At its plain end, a rack power strip needs a piece that shuts the 44 mm square channel and covers the last 21 mm of its open front, over an earth stud. Two 3.5 mm screws, 17 mm either side of the channel's axis, clamp it under a steel bracket, and the space between channel and bracket is 3 mm. Seen from the front and from mid-height, the channel has a 39.2 mouth with lips 1.2 thick, walls 20.7 out and rests 19.3 deep between 17 and 19 out. Somebody will lean a thumb on the front with 100 N; the place is dry and indoors, and the yearly need is 50,000.

One moulding can close both openings: a plate for the end and a tongue for the front. ABS V0 suits a dry cover that touches nothing live.

The plate is 44 mm square and 3 thick, with 3.9 holes for the screws. The tongue is a U, 20.9 long. Its face, 38.6 high, stands in the mouth, and behind the lips it widens to 41. Skirts 3 mm thick run back to 19.1 and rest on the channel.

The mould opens along the tongue without slides. The price is draft on the tongue's face, which thins from 2.7 mm to about 2.3 at its free end. Under 100 N in the middle its stress lies between 21 MPa, if the skirts hold its edges stiffly, and 41 if they don't. Radii of 1 mm in the inner corners help, but this load has to be tested.

The model, in FreeCAD:

```python
"""End cap. The plate's outer face lies on x = 0; the tongue enters the housing."""

import math

import FreeCAD as App
import Part
from FreeCAD import Vector

SIDE, CORNER_R = 44, 1
SCREW_R = 17  # end screws, from the middle of the section
MID = SIDE / 2
TONGUE = 21
CAP_T = 3
FACE_H = 38.6
SEAM = 0.3
REBATE = 1.4
BLANK_T = 2.7
CAP_SKIRTS = 41
PLAY = 0.1  # the tongue is so much shorter than its place
DRAFT, ROOT_R = 0.6, 0.5  # degrees; half the radius of the inner corners
WELL_DEEP = 17.5
FLOOR_T = 1.6
SEAT = WELL_DEEP + FLOOR_T
SCREW_HOLE = 3.9

face, flange, skirt = FACE_H / 2, CAP_SKIRTS / 2, CAP_SKIRTS / 2 - CAP_T
slope = math.tan(math.radians(DRAFT))

# the plate narrows and its screw holes widen towards the outer face
narrowing = CAP_T * slope
core = MID - CORNER_R
middle, x_axis = Vector(0, 0, MID), Vector(1, 0, 0)

# two crossed slabs, with a quarter cone in each corner
slab = Part.Face(
    Part.makePolygon(
        [
            Vector(CAP_T, -core, 0),
            Vector(0, -core, narrowing),
            Vector(0, -core, SIDE - narrowing),
            Vector(CAP_T, -core, SIDE),
            Vector(CAP_T, -core, 0),
        ]
    )
).extrude(Vector(0, 2 * core, 0))
corner = Part.makeCone(
    CORNER_R - narrowing, CORNER_R, CAP_T, Vector(0, 0, 0), Vector(0, 0, 1), 90
)
corner = corner.rotated(Vector(0, 0, 0), Vector(0, 1, 0), 90)
corner = corner.translated(Vector(0, core, MID - core))
plate = slab.multiFuse(
    [slab.rotated(middle, x_axis, 90)]
    + [corner.rotated(middle, x_axis, angle) for angle in (0, 90, 180, 270)]
).removeSplitter()

for y in (SCREW_R, -SCREW_R):
    screw_hole = Part.makeCone(
        SCREW_HOLE / 2,
        SCREW_HOLE / 2 + CAP_T * slope,
        CAP_T,
        Vector(CAP_T, y, MID),
        Vector(-1, 0, 0),
    )
    plate = plate.cut(screw_hole)


def section(length):
    """Outline of the tongue at this length from the plate, drawn in by the draft."""
    d = length * slope
    f, o, i = face - d, flange - d, skirt + d
    step, top, floor = REBATE + d, SEAT - d, BLANK_T - d
    r = 2 * ROOT_R + d
    bend = r * (1 - math.sqrt(0.5))

    def point(y, z):
        return Vector(CAP_T + length, y, z)

    outside = Part.makePolygon(
        [
            point(-i, floor + r),
            point(-i, top),
            point(-o, top),
            point(-o, step),
            point(-f, step),
            point(-f, d),
            point(f, d),
            point(f, step),
            point(o, step),
            point(o, top),
            point(i, top),
            point(i, floor + r),
        ]
    )
    inside = [
        Part.Arc(
            point(i, floor + r), point(i - bend, floor + bend), point(i - r, floor)
        ),
        Part.LineSegment(point(i - r, floor), point(r - i, floor)),
        Part.Arc(
            point(r - i, floor), point(bend - i, floor + bend), point(-i, floor + r)
        ),
    ]
    return Part.Wire(outside.Edges + [curve.toShape() for curve in inside])


tongue = Part.makeLoft([section(0), section(TONGUE - PLAY)], True, True)
end = max(tongue.Faces, key=lambda f: f.CenterOfMass.x)
tongue = tongue.makeChamfer(SEAM, [min(end.Edges, key=lambda e: e.CenterOfMass.z)])

result = plate.fuse(tongue)
Part.show(result)
```
